Inside a vacuum interrupter, a contact ring sits on a carrier at the end of the moving stem. The carrier leads the current to the ring, and must do so in a way that drives the arc round it, or the arc burns one spot. Currents: 1,200 A steady, 50 kA broken, 130 kA peak.

Heights are from the ring's seat, back toward the stem, in mm.

- Contact ring: Ø90 outside, Ø56 bore, brazed to the seat.
- Fixed contact, facing it: an equal ring on a carrier that is the mirror image of this one; the rings are 10 apart when open.
- Stem: Ø39 shoulder at height 24, with a spigot of Ø19.9, 4.9 long, toward the ring; brazed.
- Metal chamber round it, bore Ø129, and a metal cover at height 36, both at another voltage: keep 10 away.
- Closed, the contacts press with 4.84 kN. They meet at about 0.5 m/s.
- High vacuum for life, after brazing in a furnace.

One per interrupter, three interrupters per breaker, 600 breakers a year: 1,800.

To move the arc, the current must run partly round the axis before it reaches the ring. So the carrier is a cup whose wall has eight slanted slots. They lean 55° from the axis and turn much of the current aslant between them; its field, together with that of the mirrored carrier opposite, then pushes the arc round. The slots do not overlap, though. Seen along the axis, 2 mm of wall at the bore and 16 mm at the outside stay uncut between neighbours, about 31% of the wall's section. There the current can run straight to the ring, and the push is weaker. Whether the arc still keeps moving at 50 kA is open until a breaking test shows it.

The wall matches the ring, Ø90 outside and Ø56 inside, so it backs the ring's full width. The slots are 1.5 mm wide and about 13 mm deep. The cavity is 14 mm deep, so they end just before the floor and leave it whole.

The floor is 10 mm thick and carries current and contact force from stem to wall. A recess of Ø20 x 5 in its back centres the stem's spigot, with 0.05 mm a side for braze.

The cup is turned from oxygen-free copper, which gives off little gas, then slit. The back edge has a 5 mm radius, to ease the electric field.

The model, in OpenSCAD:

```openscad
// Moving cup.

$fn = 180;

CONTACT_D = 90;
CONTACT_BORE = 56;
CUP_H = 24;
CUP_DEPTH = 14;
CUP_SEAT_D = 20;
CUP_SEAT_H = 5;
CUP_SLOTS = 8;
SLOT_SLANT = 55;
SLOT_W = 1.5;
SLOT_Z = 5;
SLOT_DEPTH = 13;
CUP_R = 5;

// The slanted slots turn the current, so that its field spins the arc; the rim is z = 0.
module moving_cup() {
    inner = CONTACT_BORE / 2;
    outer = CONTACT_D / 2;
    seat = CUP_H - CUP_SEAT_H;

    difference() {
        rotate_extrude()
            polygon(concat(
                [[inner, 0], [outer, 0]],
                [for (a = [0:5:90]) [outer - CUP_R + CUP_R * cos(a), CUP_H - CUP_R + CUP_R * sin(a)]],
                [[CUP_SEAT_D / 2, CUP_H], [CUP_SEAT_D / 2, seat], [0, seat], [0, CUP_DEPTH], [inner, CUP_DEPTH]]
            ));

        for (i = [0:CUP_SLOTS - 1])
            rotate([0, 0, i * 360 / CUP_SLOTS])
                translate([outer - 14, 0, SLOT_Z])
                    rotate([SLOT_SLANT, 0, 0])
                        cube([30, SLOT_W, 2 * SLOT_DEPTH], center = true);
    }
}

moving_cup();
```
